A 15 kg control unit tops a battery tower. Design its open-topped case, 2,000 a year. Measure from the middle of the whole unit's underside, 590 × 390 mm with the front cover on: x right, y back.

- Posts 9 mm across rise from below at (277, −152), (−277, −152), (−277, 152) and (263, 152). Turned round, the case must not go on.
- Tongues with M4 threads, 16 mm wide and 2 mm thick, rise from below, their tips leaning in to x = ±288. They lie against the side walls' insides, at x = ±293.5, y = ±170, 7 mm up.
- A connector needs a 34 × 128 mm floor opening at (238, −48). Two M4 screws hold it to the floor from above, at (211, 24) and (238, −120).
- Each side takes a recessed panel, 280 × 102 mm, from 19 mm up.
- The 14 mm deep front cover has M4 screws at x = ±184, 41 mm above and below mid-height, and 6 mm pegs at x = ±265, at mid-height.
- A 70 mm status light shines through the middle of the front wall. Its board stands behind the wall on two posts, clinched into 4.2 mm holes at x = ±52, at mid-height.
- An M5 earth screw enters the front wall from inside, at x = 250, 38 mm up.
- An M4 screw through each side wall, at y = 154.2, 13 mm up, holds a wall bracket.
- An 80 mm fan with a 76 mm bore sits inside, against the rear wall, at x = −100, at mid-height. Two 5.5 mm screws hold it, at opposite corners of a 71.5 mm square. Keep 12 mm fingers out.
- A 1.2 mm top cover is included in the height.
- Everything fits within 590 × 390 × 133 mm.
- A hand presses the walls with 200 N.

At 2,000 a year a press die doesn't pay, so the case is laser cut from 1.5 mm steel and bent. The four corner seams are welded, because loose walls would bend under a hand. Powder coating protects it. The threads and the earth screw's seat inside the front wall are masked and stay bare, because paint there could cut the case off from earth.

Two floor holes locate the case: a 10 mm round one at the front right and a 13 × 10 mm slot at the front left. The rear holes are 13 mm wide and leave room for errors in the bent sheet. Turned round, two holes miss their posts by 14 mm, and the case lands on steel.

Front and rear walls end in 12 mm rims at 131.5 mm. The 1.2 mm cover lies on them, between side walls that rise to 133 mm.

Threads are cut in drawn collars. For M4 this gives 3 mm of thread, about four turns, where flat sheet gives two.

The fan blows through eleven slots, 4 mm wide.

The long rims are the weak point. Nothing ties their middles, and I expect them to give by over 4 mm when pressed, which is to be tested.

CAD program (FreeCAD, mm):

```python
"""Control shell."""

import math
import FreeCAD as App
import Part
from FreeCAD import Vector

SIDES = (1, -1)
CORNERS = [(sx, sy) for sx in SIDES for sy in SIDES]
WIDTH = 590
DEPTH = 390
PITCH = 133
X_OUT, Y_OUT = WIDTH / 2, DEPTH / 2
CLEAR = {3: 3.4, 4: 4.5, 5: 5.5, 6: 6.6, 16: 17.5}  # ISO 273 clearance holes
T, RELIEF, SEAM = 1.5, 2, 0.3
COLLAR_HS = {4: 1.5, 5: 1.5, 6: 1.8}  # by thread, as high as the hole's metal gives
FASCIA_D = 14
X_IN, Y_FRONT, RIM = X_OUT - T, FASCIA_D - Y_OUT, PITCH - T
SIDE_FOLD, END_FOLD, WALL_FOOT, JOINT_GAP = 156, 286, 5, 0.5
RIM_FOLD = 245
RIM_W = 12
BOND_D = 5
SHELL_BOND = (250, 38)
JOINT_Y, JOINT_Z, JOINT_SLOT = 170, 7, (5.5, 6)
POST_X = 277
POST_Y = 152
POST_HOLE = 10
POST_ROOM = 13
KEY_SHIFT = 14
PLATE_SCREW_X, PLATE_SCREW_Z = 184, 41
PLATE_SCREWS = [(sx * PLATE_SCREW_X, sz * PLATE_SCREW_Z) for sx, sz in CORNERS]
PEG_X = 265
PEG_D = 6
TERMINAL_Y = 55
BLOCK_Y = 12
ROW_Y = 85
INNER_Y = ROW_Y - TERMINAL_Y
CONN_X, CONTACT_Y, SERIES_Y = 238, 30, BLOCK_Y - INNER_Y
CONN_Y = SERIES_Y - CONTACT_Y
SHROUD_W = 28
SOCKET_HALF = 64
PLUG_EAR_X = -27
PLUG_EAR_Y = 72
FAN = 80
FAN_BORE = 76
FAN_HOLES = 71.5
GRILLE_W = 4
GRILLE_XS = [6.5 * k for k in range(-5, 6)]
FAN_WINDOW = FAN + 8
FAN_CLEAR = 6
FAN_SCREWS = [(s * FAN_HOLES / 2, s * FAN_HOLES / 2) for s in SIDES]
STANDOFF_D = 4.2
BAY = dict(half=140, z0=19, z1=121, r=3)
BRACKET_Z = 13
BRACKET_SCREW_Y = 154.2
LIGHT_HOLES = [(52, 0), (-52, 0)]
CONTROL_FAN_X = -100


def rect(u0, u1, v0, v1, r=0):
    """A rectangle between its edges, with corners of radius r."""
    return oblong(abs(u1 - u0), abs(v1 - v0), r, (u0 + u1) / 2, (v0 + v1) / 2)


def oblong(w, h, r=0, u=0, v=0):
    """A rectangle about its middle, with corners of radius r."""
    r = min(r, w / 2, h / 2)
    a, b = w / 2 - r, h / 2 - r
    edges = []
    if a:
        edges += [Part.makeLine(Vector(u - a, v + s * h / 2, 0), Vector(u + a, v + s * h / 2, 0)) for s in SIDES]
    if b:
        edges += [Part.makeLine(Vector(u + s * w / 2, v - b, 0), Vector(u + s * w / 2, v + b, 0)) for s in SIDES]
    # Round ends or corners: centre, start angle and end angle
    if not a:
        arcs = [(0, b, 0, 180), (0, -b, 180, 360)]
    elif not b:
        arcs = [(-a, 0, 90, 270), (a, 0, 270, 450)]
    elif r:
        arcs = [(a, b, 0, 90), (-a, b, 90, 180), (-a, -b, 180, 270), (a, -b, 270, 360)]
    else:
        arcs = []
    edges += [Part.makeCircle(r, Vector(u + x, v + y, 0), Vector(0, 0, 1), start, end) for x, y, start, end in arcs]
    return Part.Face(Part.Wire(Part.sortEdges(edges)[0]))


def disc(d, u=0, v=0):
    return Part.Face(Part.Wire(Part.makeCircle(d / 2, Vector(u, v, 0))))


def strip(points, t):
    """The section of sheet t thick along a centre line, bent with inner radius t."""
    mean = t + t / 2
    points = [Vector(u, v, 0) for u, v in points]
    ways = [(b - a).normalize() for a, b in zip(points, points[1:])]
    lefts = [Vector(-w.y, w.x, 0) for w in ways]
    edges, ends = [], []
    for side in (t / 2, -t / 2):
        first = last = points[0] + lefts[0] * side
        for k, corner in enumerate(points[1:-1]):
            turn = math.atan2(ways[k].cross(ways[k + 1]).z, ways[k].dot(ways[k + 1]))
            radius = math.copysign(mean, turn)
            centre = corner - ways[k] * (mean * math.tan(abs(turn) / 2)) + lefts[k] * radius
            arc = [centre + n * (side - radius) for n in (lefts[k], (lefts[k] + lefts[k + 1]).normalize(), lefts[k + 1])]
            edges += [Part.makeLine(last, arc[0]), Part.Arc(*arc).toShape()]
            last = arc[2]
        ends.append((first, points[-1] + lefts[-1] * side))
        edges.append(Part.makeLine(last, ends[-1][1]))
    edges += [Part.makeLine(a, b) for a, b in zip(*ends)]
    return Part.Face(Part.Wire(Part.sortEdges(edges)[0]))


# Sections square to an axis: (y, z) across X, (x, z) across Y, (x, y) across Z
ACROSS = {
    "X": (Vector(1, 0, 0), App.Rotation(Vector(1, 1, 1), 120)),
    "Y": (Vector(0, 1, 0), App.Rotation(Vector(1, 0, 0), 90)),
    "Z": (Vector(0, 0, 1), App.Rotation()),
}


def pad(axis, a, b, *sections):
    """Extrudes sections along an axis from a to b."""
    way, turn = ACROSS[axis]
    matrix = App.Placement(way * min(a, b), turn).toMatrix()
    return [s.transformed(matrix).extrude(way * abs(b - a)) for s in sections]


def holes(axis, a, b, d, places):
    return pad(axis, a, b, *[disc(d, *p) for p in places])


def collars(sheet, axis, a, b, d, places):
    """Tapped holes in sheet that lies from a to b, their collars drawn out beyond b."""
    end = b + math.copysign(COLLAR_HS[d], b - a)
    drawn = sheet.multiFuse(holes(axis, b, end, d + abs(b - a), places))
    return drawn.cut(holes(axis, a, end, d, places))


def about(centre, places):
    return [(centre[0] + u, centre[1] + v) for u, v in places]


POSTS = [(sx * POST_X - KEY_SHIFT * (sx == sy == 1), sy * POST_Y) for sx, sy in CORNERS]
POST_HOLES = [(POST_ROOM, POST_ROOM), (POST_HOLE, POST_HOLE), (POST_ROOM, POST_ROOM), (POST_ROOM, POST_HOLE)]  # a hole and a slot locate; the rear posts have room
CONN, FACE_MID = (CONN_X, CONN_Y), (0, PITCH / 2)
PLUG_EARS = [(PLUG_EAR_X, PLUG_EAR_Y), (0, -PLUG_EAR_Y)]


def folded_case(opening, bond):
    """Floor, four walls and two rim flanges, with the openings and threads in sides, floor and front.
    The four corner seams are welded over their whole height from outside, and dressed flush. They are drawn with their root gap, without the bead"""
    h = T / 2
    metal = pad("Y", -SIDE_FOLD, SIDE_FOLD, strip([(h - X_OUT, PITCH), (h - X_OUT, h), (X_OUT - h, h), (X_OUT - h, PITCH)], T))
    metal += pad("X", -END_FOLD, END_FOLD, strip([(Y_FRONT + h, WALL_FOOT), (Y_FRONT + h, h), (Y_OUT - h, h), (Y_OUT - h, WALL_FOOT)], T))
    gaps = []
    for s in SIDES:
        metal += pad("X", s * X_IN, s * X_OUT, rect(Y_FRONT, Y_OUT, WALL_FOOT, PITCH),
                     rect(Y_FRONT, -SIDE_FOLD - RELIEF, JOINT_GAP, WALL_FOOT), rect(SIDE_FOLD + RELIEF, Y_OUT, JOINT_GAP, WALL_FOOT))
        gaps += pad("X", s * X_IN, s * X_OUT, rect(-opening["half"], opening["half"], opening["z0"], opening["z1"], opening["r"]),
                    *[oblong(*JOINT_SLOT, JOINT_SLOT[0], sy * JOINT_Y, JOINT_Z) for sy in SIDES])
    for y, s in ((Y_FRONT, 1), (Y_OUT, -1)):
        top = RIM - WALL_FOOT
        metal += pad("Y", y, y + s * T, rect(SEAM - X_IN, X_IN - SEAM, WALL_FOOT, top),
                     *[rect(sx * (RIM_FOLD + RELIEF), sx * (X_IN - SEAM), top, RIM) for sx in SIDES])
        metal += pad("X", -RIM_FOLD, RIM_FOLD, strip([(y + s * h, top), (y + s * h, RIM - h), (y + s * RIM_W, RIM - h)], T))
    case = metal[0].multiFuse(metal[1:]).removeSplitter().cut(gaps)
    # Floor: holes for the posts and the connector of the unit below
    gaps = pad("Z", 0, T, *[oblong(w, h, h, *p) if w > h else disc(w, *p) for p, (w, h) in zip(POSTS, POST_HOLES)])
    gaps += pad("Z", 0, T, oblong(SHROUD_W + 6, 2 * SOCKET_HALF, 6, *CONN))
    case = collars(case.cut(gaps), "Z", 0, T, 4, about(CONN, PLUG_EARS))
    # Front wall: a window for the light, the earth screw's thread, threads and peg holes for the front cover
    gaps = pad("Y", Y_FRONT, Y_FRONT + T, oblong(FAN_WINDOW, FAN_WINDOW, 6, *FACE_MID))
    case = collars(case, "Y", Y_FRONT + T, Y_FRONT, BOND_D, [bond])
    case = collars(case, "Y", Y_FRONT, Y_FRONT + T, 4, about(FACE_MID, PLATE_SCREWS))
    gaps += pad("Y", Y_FRONT, Y_FRONT + T, *[oblong(PEG_D + 3, PEG_D + 0.5, PEG_D, s * PEG_X, PITCH / 2) for s in SIDES])
    return case.cut(gaps)


shell = folded_case(BAY, SHELL_BOND)
# Finger-safe slots over the fan's bore
gaps = pad("Y", Y_OUT - T, Y_OUT, *[oblong(GRILLE_W, round(2 * math.sqrt((FAN_BORE / 2) ** 2 - u * u)), GRILLE_W, CONTROL_FAN_X + u, PITCH / 2) for u in GRILLE_XS])
gaps += holes("Y", Y_OUT - T, Y_OUT, FAN_CLEAR, about((CONTROL_FAN_X, PITCH / 2), FAN_SCREWS))
gaps += holes("Y", Y_FRONT, Y_FRONT + T, STANDOFF_D, about(FACE_MID, LIGHT_HOLES))
for s in SIDES:
    gaps += holes("X", s * X_IN, s * X_OUT, CLEAR[4], [(BRACKET_SCREW_Y, BRACKET_Z)])

result = shell.cut(gaps).removeSplitter()
Part.show(result)
```
